- Closes a 75 ml water tank in a window cleaning robot, watertight at any attitude, and hangs the tank from the cover.
- Datum: robot centre; z up from the extended foot tips.
- Tank: ABS tub, 112 x 32.5 outside, R4, 1.5 walls, centred at (0, -71.25), rim at z 48.5.
- Cover bosses, 6 across at the end, for 2.9 screws, end at z 50.5, at (±61, -72).
- Filler at (-44, -71): a soft plug, 13.6 across, reaches down to z 51 through a 14 mm hole in the deck. The deck's underside there is at z 57.5; a foam ring, 19 x 14 x 2, seals the gap.
- An 8 mm stick-on breather at (0, -71.25) needs a small hole under it.
- If the safety rope catches the robot, the full tank pulls with about 50 N.
- 60,000 a year.

A watertight joint for good means welding, so the lid is injection moulded in ABS like the tub. A rim 1.5 mm deep fits inside the tank's walls with 0.1 mm to spare and centres the lid for the weld. The tub's rim is flat, and an ultrasonic weld between two flat faces can't be trusted to hold water. So the plate's underside has a pointed ridge that melts first, 0.4 mm high and 0.8 mm wide at its base, all the way round over the middle of the tub's 1.5 mm wall.

The plate is 2 mm thick and fills the space up to the cover's bosses. Its ends run out into ears 10 mm wide. With 25 N on each, 5 mm from the tank's wall, they bend at about 19 MPa, which ABS bears.

The filler neck rises to z 56.1. That leaves 1.4 mm for the 2 mm foam ring, squeezed by 30%, so spilt water stays out of the body. The neck's bore is 13.1 mm at the mouth and narrows slightly, so the 13.6 mm plug seals by its own squeeze.

A 2 mm hole under the breather lets air in as the water is used. Everything draws straight, so the mould needs no slides.

CAD program (CadQuery, mm):

```python
"""Tank lid."""

import cadquery as cq

WALL = 2
RIB = 1.2
DRAFT = 1
FINE_DRAFT = 0.6
CLEAR_D = 3.2
TANK_L = 112
TANK_W = 32.5
TANK_BACK = 55
TANK_TOP = 48.5
TANK_WALL = 1.5
TANK_Y = TANK_BACK + TANK_W / 2
TANK_SCREWS, FILLER_AT, FILLER_D, FILLER_Z = [(-61, -72), (61, -72)], (-44, -71), 13, 59.5
BREATHER_AT = (0, -TANK_Y)
NECK_TOP = FILLER_Z - WALL - 1.4


def tank_outline(level, inset=0):
    return (
        cq.Workplane("XY", origin=(0, -TANK_Y, level))
        .rect(TANK_L - 2 * 4, TANK_W - 2 * 4)
        .offset2D(4 - inset)
    )


top = TANK_TOP + WALL
(left, screw_y), (right, _) = TANK_SCREWS

plate = tank_outline(TANK_TOP).extrude(WALL)
ears = (
    cq.Workplane("XY", origin=((left + right) / 2, screw_y, TANK_TOP))
    .slot2D(right - left + 10, 10)
    .extrude(WALL)
)
rib = (
    tank_outline(TANK_TOP - 1.5, TANK_WALL + 0.1).extrude(1.5)
    .cut(tank_outline(TANK_TOP - 1.5, TANK_WALL + 0.1 + RIB).extrude(1.5))
)

# A pointed ridge over the middle of the tub's wall, which melts first in the weld; its root is sunk 0.2 into the plate
ridge = (
    cq.Workplane("XZ", origin=((TANK_L - TANK_WALL) / 2, -TANK_Y, TANK_TOP))
    .polyline([(0, -0.4), (0.6, 0.2), (-0.6, 0.2)])
    .close()
    .sweep(tank_outline(TANK_TOP, TANK_WALL / 2))
)

neck = (
    cq.Workplane("XY", origin=(*FILLER_AT, top))
    .circle((FILLER_D + 4.6) / 2)
    .extrude(NECK_TOP - top, taper=DRAFT)
)
bore = (
    cq.Workplane("XY", origin=(*FILLER_AT, NECK_TOP))
    .circle((FILLER_D + 0.1) / 2)
    .extrude(TANK_TOP - NECK_TOP, taper=FINE_DRAFT)
)
screw_holes = (
    cq.Workplane("XY", origin=(0, 0, TANK_TOP))
    .pushPoints(TANK_SCREWS)
    .circle(CLEAR_D / 2)
    .extrude(WALL)
)
breather = cq.Workplane("XY", origin=(*BREATHER_AT, TANK_TOP)).circle(2 / 2).extrude(WALL)

result = (
    plate.union(ears)
    .union(rib)
    .union(ridge)
    .union(neck)
    .cut(bore)
    .cut(screw_holes)
    .cut(breather)
)
```
